- The rotating front face of a robot joint: the arm's link bolts on here, and the gear's grease must stay behind it.
- Datum: the front face of the gear's output ring, z = 0, forward positive.
- Output ring: 70 across, with a 54 mm recess 3.5 deep. On a 62 circle, repeated every 90 degrees, it has M3 clearance holes at 0, 22.5 and 45, M2.5 threads at 56.25, and sunk M3 heads at 67.5 that must stay reachable with a 2.5 key. One 2 mm dowel stands 2 out at 78.75.
- Link: twelve M3 screws, class 12.9 at 2 N m, through the clearance holes into steel behind.
- A steel tube, 14.04 outside and 10 bore, ends at z = 4 and must turn with the cover without play. An 8 mm cable runs through it.
- A cam spins behind, up to z = -4.3. Round it stands the gear's fixed toothed cup, 52 across, up to z = -4.
- The fixed bracket's front reaches z = 1.5; the link must clear it.
- Loads: 96 N m at starts; 4,500 N rearward along the axis, pressing at the screw circle; 14,600 across, in the plane of the gear's bearing at z = -19.
- 500 a year.

The torque passes this part as friction between clamped faces. Twelve screws at about 3,300 N hold 12 × 3,300 × 0.15 × 0.031 = 184 N m, but only 5,900 N across the axis before the link slips. Friction alone misses the 14,600 by 8,700 N, and by about 11,800 while 96 N m takes half the grip. So a spigot 50 across and 3 high, g6, stands on the cover's front. I ask the link's designer for a recess to take it, 50 H7 and 3.3 deep, its mouth chamfered 0.5. That leaves 2.2 mm of the spigot bearing, at 11,800 / (2.2 × 50) = 107 MPa. The grease pocket is 40 across, because one of 48 would leave the pilot's wall only 2.2 mm under its groove. The wall is 6.2 mm, and the 1 mm of the pilot's length that bears carries the rest into the ring at 11,800 / (1 × 54) = 219 MPa, under the alloy's 240. The axial load, off centre, adds about 12 MPa at the rim, so aluminium is enough. I turn it from 6061 bar, pilot and tube seat in one chucking, the spigot in the next, then mill and anodise it.

At 5 mm thick it lifts the link 3.5 clear of the bracket. It also leaves 2 mm under the four counterbores, 3 deep, whose M2.5 screws hold the cover when no link is fitted. Four 3.3 holes let the key through to the sunk heads.

The pilot is 53.96 across and 3.3 long, so the flange seats before the pilot bottoms, the toothed cup keeps 0.7 mm and the cam 1 mm. An O-ring groove in it keeps the grease in. The tube presses 7.3 deep into a 14 mm bore and stops on a lip with a 10 mm hole, 4 mm thick with the spigot on it. A pocket round the tube's boss leaves room for grease.

The model, in CadQuery:

```python
"""Output cover."""

import math
import cadquery as cq

OUTPUT_D = 70
BORE_D = 10
COVER_T = 5
SEAM, EDGE, LEAD = 0.2, 0.3, 0.5
PLAY = 0.04  # the pilot's slip fit in the recess, the middle of H7/g6
M3_CLEAR = 3.4
M25_CLEAR = 2.9
DOWEL_SLIP = 2.1
DOWEL_SLIP_DEPTH = 2.5


def spaced(count, first=0.0, group=(0,)):
    """Angles of count evenly spaced groups, anticlockwise as seen from the output."""
    return [first + k * 360 / count + a for k in range(count) for a in group]


OUTPUT_PCD = 62
OUTPUT_AT = spaced(4, 0, (0, 22.5, 45))
COVER_SCREW_AT, COVER_SINK_D, COVER_SINK = spaced(4, 56.25), 5, 3
KEY_HOLE_AT, KEY_HOLE_D = spaced(4, 67.5), 3.3  # a hex key reaches the output ring's sunk screws through these
COVER_DOWEL_AT = [78.75]
SPLINE_RECESS_D = 54
CAM_BORE = 20
COVER_GROOVE_W = 1.5
COVER_GROOVE_D = 52.4
TUBE_SEAL = (14, CAM_BORE, 3)
COVER_PILOT_L, COVER_LIP_T, COVER_BOSS_D, COVER_POCKET_D = 3.3, 1, 20, 40  # the lip is counted to the flange's face
COVER_SPIGOT_D, COVER_SPIGOT_L = 49.98, 3  # 50 g6, for the link's H7 recess: it bears the load across that friction can't hold
TUBE_D = TUBE_SEAL[0]


def chamfered(corners):
    """The points (diameter, z) of a closed turned section whose corners are (diameter, z) or (diameter, z, chamfer)."""
    points = []
    for k, (d, z, *chamfer) in enumerate(corners):
        if not chamfer:
            points.append((d, z))
            continue
        for d_to, z_to, *_ in (corners[k - 1], corners[(k + 1) % len(corners)]):
            share = chamfer[0] / math.hypot((d_to - d) / 2, z_to - z)
            points.append((d + (d_to - d) * share, z + (z_to - z) * share))
    return points


def turned(corners):
    """The section's full turn about the Z axis."""
    points = [(d / 2, z) for d, z in chamfered(corners)]
    return cq.Workplane("XZ").polyline(points).close().revolve(360, (0, 0, 0), (0, 1, 0))


def band(bore, outside, z0, z1):
    return turned([(bore, z0), (outside, z0), (outside, z1), (bore, z1)])


def on_circle(pcd, angles):
    """Places on a circle."""
    return [(pcd / 2 * math.cos(math.radians(a)), pcd / 2 * math.sin(math.radians(a))) for a in angles]


COVER_OUTSIDE = [(SPLINE_RECESS_D - PLAY, -COVER_PILOT_L, EDGE), (SPLINE_RECESS_D - PLAY, 0), (OUTPUT_D, 0, SEAM), (OUTPUT_D, COVER_T, EDGE),
                 (COVER_SPIGOT_D, COVER_T), (COVER_SPIGOT_D, COVER_T + COVER_SPIGOT_L, EDGE)]
COVER_INSIDE = [(BORE_D, COVER_T + COVER_SPIGOT_L, SEAM), (BORE_D, COVER_T - COVER_LIP_T), (TUBE_D, COVER_T - COVER_LIP_T), (TUBE_D, -COVER_PILOT_L, LEAD)]
COVER_GROOVE_Z = -(COVER_PILOT_L - LEAD) / 2

front = cq.Workplane("XY", origin=(0, 0, COVER_T))
rear = cq.Workplane("XY")

cover = (
    turned(COVER_OUTSIDE + COVER_INSIDE)
    .cut(band(COVER_GROOVE_D, SPLINE_RECESS_D, COVER_GROOVE_Z - COVER_GROOVE_W / 2, COVER_GROOVE_Z + COVER_GROOVE_W / 2))
    .cut(band(COVER_BOSS_D, COVER_POCKET_D, -COVER_PILOT_L, 0))  # room for grease
    .copyWorkplane(front)
    .pushPoints(on_circle(OUTPUT_PCD, OUTPUT_AT))
    .hole(M3_CLEAR, COVER_T)
    .copyWorkplane(front)
    .pushPoints(on_circle(OUTPUT_PCD, COVER_SCREW_AT))
    .cboreHole(M25_CLEAR, COVER_SINK_D, COVER_SINK, COVER_T)
    .copyWorkplane(front)
    .pushPoints(on_circle(OUTPUT_PCD, KEY_HOLE_AT))
    .hole(KEY_HOLE_D, COVER_T)
    .copyWorkplane(rear)
    .pushPoints(on_circle(OUTPUT_PCD, COVER_DOWEL_AT))
    .circle(DOWEL_SLIP / 2)
    .cutBlind(DOWEL_SLIP_DEPTH)
)

result = cover
```
